- Job: the body of an electric cylinder. It guides a piston and joins two end blocks whose faces stand 900 mm apart.
- Datum: the motor-end face and the axis; left is as seen from the load end.
- End blocks: spigots of 94.97 mm diameter, 6 mm long in front and 10 mm at the motor end. Each comes with four M10 screws on an 85 mm square, reaching up to 25 mm in, and a 5 mm dowel 31 mm left of and 48 mm below the axis, standing out 8 mm. Each block must be able to turn a little before it is tightened.
- Piston: guide bands of 94.85 mm. Two keys, above and below, 13.7 mm wide, reach 51.6 mm from the axis and bring 47 N m.
- Left side: switches for 5 mm T-slots, 20 mm above and below the axis; M10 x 1 ports at 65 and 85 mm, an M8 x 1 port at 141 mm; a connector on two M4 screws at 18 mm, 56 mm apart.
- Pull between the blocks: 25 kN.
- Outside: at most 120 mm square. 300 a year.

Keyways, switch slots and screw holes all run lengthwise, so one extrusion die can form them. 300 lengths of 900 mm a year pay for that die. 6063-T6 extrudes cleanly and is strong enough: 25 kN on about 4,100 mm² is 6 MPa.

The section is 111 mm square with 23 mm corners. The bore is honed to 95 mm, with a 1 mm chamfer at each end to lead the sliding bands in. The keyways are 14 mm wide and span 104 mm, which leaves 3.5 mm of wall outside them.

The four 8.5 mm channels on the 85 mm square are already tapping size for M10; each end is threaded 28 mm deep. The dowel holes are 5.8 mm, so the spigots centre the blocks and the dowels only limit their turn. Near the motor end the lips of two slots are cut away over 40 mm, so that switches can drop in.

The model, in CadQuery:

```python
"""Barrel."""

import math
import cadquery as cq

OVERTRAVEL = 15  # from each end of the piston's stroke to its buffer
BUFFER_T = 20
CHAMFER = 1
TAP_DRILL = {4: 3.3, 6: 5, 8: 6.8, 10: 8.5, 12: 10.2}
BARREL_W, BARREL_L, BARREL_R = 111, 900, 23
BORE = 95  # honed to H8: it guides the piston and centres both blocks
SLOT_PITCH, SLOT_MOUTH, SLOT_W, SLOT_DEPTH, SLOT_LIP = 40, 5, 6.5, 5, 1.5  # T-slots for cylinder switches
FLUTES, FLUTE_STEP, FLUTE_D, FLUTE_DEPTH = 5, 19, 3.6, 1.2  # on each corner; the step in degrees
KEYWAY_W, KEYWAY_SPAN = 14, 104  # above and below in the bore
DIE_R = 0.5
TIE_M, TIE_SQUARE, TIE_TAP = 10, 85, 28
DOWEL_L = 16
DOWEL_AT = (-31, -48)
DOWEL_HOLE = DOWEL_L / 2 + 1
BARREL_DOWEL_D = 5.8  # clear: the spigot centres each block, which can turn a little before it is tightened
ENTRY_Z, ENTRY_L, ENTRY_H = 60, 40, 2.5  # the far slots' lips are cut away here, to let the switches in
PORT_M = 10
PORT_STEP = 20
NIPPLE_M = 8
SPLITTER_M, SPLITTER_Z, SPLITTER_PITCH, SPLITTER_TAP, SPLITTER_DRILL = 4, 18, 56, 8, 11  # far side, for the connector's screws
REAR_T = 75
PLATE_T = 25
THRUST_W = 19
HOUSING_FLOOR = 6
LOCKNUT_L = 9
NUT_FLANGE_T = 14
HUB_L = 21
HUB_CLEAR = 1
SHAFT_GAP = 3
GUIDE_Z = 49
SHAFT_L = 65
SWITCH_PLAY = 0.2
Y_REAR = BARREL_L + REAR_T
Y_MOTOR = Y_REAR + PLATE_T
Y_MOTOR_SHAFT = Y_MOTOR - SHAFT_L
Y_SCREW_END = Y_MOTOR_SHAFT - SHAFT_GAP
Y_THRUST = Y_SCREW_END - HUB_L - HUB_CLEAR - LOCKNUT_L
Y_REAR_BUFFER = Y_THRUST - 2 * THRUST_W - HOUSING_FLOOR
Y_NUT = Y_REAR_BUFFER - BUFFER_T - OVERTRAVEL
Y_PISTON = Y_NUT - NUT_FLANGE_T
Y_LUBE = Y_PISTON - GUIDE_Z
Y_GREASE = Y_NUT - NUT_FLANGE_T / 2


def ring_of(pcd, angles):
    return [(pcd / 2 * math.cos(math.radians(a)), pcd / 2 * math.sin(math.radians(a))) for a in angles]


TIES = [(x * TIE_SQUARE / 2, y * TIE_SQUARE / 2) for x, y in ((1, 1), (-1, 1), (-1, -1), (1, -1))]
SPLITTER_HOLES = [(SPLITTER_Z, side * SPLITTER_PITCH / 2) for side in (1, -1)]
PORTS_Z = (BARREL_L - Y_GREASE, BARREL_L - Y_GREASE - PORT_STEP)
LUBE_PORT = (BARREL_L - Y_LUBE, 0)


def holes(part, face, places, d, depth):
    """Flat-bottomed holes, down from a plane, in the part."""
    return part.copyWorkplane(cq.Workplane(face)).pushPoints(places).hole(d, depth)


def front_face(z):
    return cq.Plane((0, 0, z), (1, 0, 0), (0, 0, 1))


def rear_face(z):
    """Looks toward the motor; its y runs downward."""
    return cq.Plane((0, 0, z), (1, 0, 0), (0, 0, -1))


def from_behind(places):
    return [(x, -y) for x, y in places]


def far_face(half):
    """The left side, toward -X; its x runs along the cylinder."""
    return cq.Plane((-half, 0, 0), (0, 0, 1), (-1, 0, 0))


def rounded_bar(width, height, radius):
    return cq.Workplane("XY").rect(width, height).extrude(BARREL_L).edges("|Z").fillet(radius)


def side_grooves():
    """The two T-slots of the +X side and the flutes of the corner next to it."""
    corner = BARREL_W / 2 - BARREL_R
    flutes = ring_of(2 * (BARREL_R + FLUTE_D / 2 - FLUTE_DEPTH), [45 + FLUTE_STEP * (k - FLUTES // 2) for k in range(FLUTES)])
    slot_x = BARREL_W / 2 - (SLOT_DEPTH + SLOT_LIP) / 2
    return (
        cq.Workplane("XY")
        .pushPoints([(slot_x, SLOT_PITCH / 2), (slot_x, -SLOT_PITCH / 2)])
        .rect(SLOT_DEPTH - SLOT_LIP, SLOT_W)
        .extrude(BARREL_L)
        .edges("|Z")
        .fillet(DIE_R)
        .pushPoints([(BARREL_W / 2, SLOT_PITCH / 2), (BARREL_W / 2, -SLOT_PITCH / 2)])
        .rect(2 * SLOT_LIP + 1, SLOT_MOUTH)
        .extrude(BARREL_L)
        .pushPoints([(corner + x, corner + y) for x, y in flutes])
        .circle(FLUTE_D / 2)
        .extrude(BARREL_L)
    )


barrel = (
    rounded_bar(BARREL_W, BARREL_W, BARREL_R)
    .cut(cq.Workplane("XY").circle(BORE / 2).extrude(BARREL_L))
    .cut(rounded_bar(KEYWAY_W, KEYWAY_SPAN, DIE_R))
)
grooves = side_grooves()
for quarter in range(4):
    barrel = barrel.cut(grooves.rotate((0, 0, 0), (0, 0, 1), 90 * quarter))
barrel = holes(barrel, front_face(BARREL_L), TIES, TAP_DRILL[TIE_M], BARREL_L)

for z, inward in ((0, 1), (BARREL_L, -1)):
    lead_in = cq.Solid.makeCone(
        BORE / 2 + CHAMFER, BORE / 2 - CHAMFER, 2 * CHAMFER, cq.Vector(0, 0, z), cq.Vector(0, 0, inward)
    )
    barrel = barrel.cut(cq.Workplane(obj=lead_in))

barrel = holes(barrel, front_face(BARREL_L), TIES, TIE_M, TIE_TAP)
barrel = holes(barrel, rear_face(0), TIES, TIE_M, TIE_TAP)
barrel = holes(barrel, front_face(BARREL_L), [DOWEL_AT], BARREL_DOWEL_D, DOWEL_HOLE)
barrel = holes(barrel, rear_face(0), from_behind([DOWEL_AT]), BARREL_DOWEL_D, DOWEL_HOLE)
barrel = holes(barrel, far_face(BARREL_W / 2), [(z, 0) for z in PORTS_Z], PORT_M, BARREL_W / 4)
barrel = holes(barrel, far_face(BARREL_W / 2), [LUBE_PORT], NIPPLE_M, BARREL_W / 4)
barrel = holes(barrel, far_face(BARREL_W / 2), SPLITTER_HOLES, TAP_DRILL[SPLITTER_M], SPLITTER_DRILL)
barrel = holes(barrel, far_face(BARREL_W / 2), SPLITTER_HOLES, SPLITTER_M, SPLITTER_TAP)

entries = (
    cq.Workplane(far_face(BARREL_W / 2))
    .pushPoints([(ENTRY_Z, SLOT_PITCH / 2), (ENTRY_Z, -SLOT_PITCH / 2)])
    .slot2D(ENTRY_L, SLOT_W + 2 * SWITCH_PLAY)
    .extrude(-ENTRY_H)
)

result = barrel.cut(entries)
```
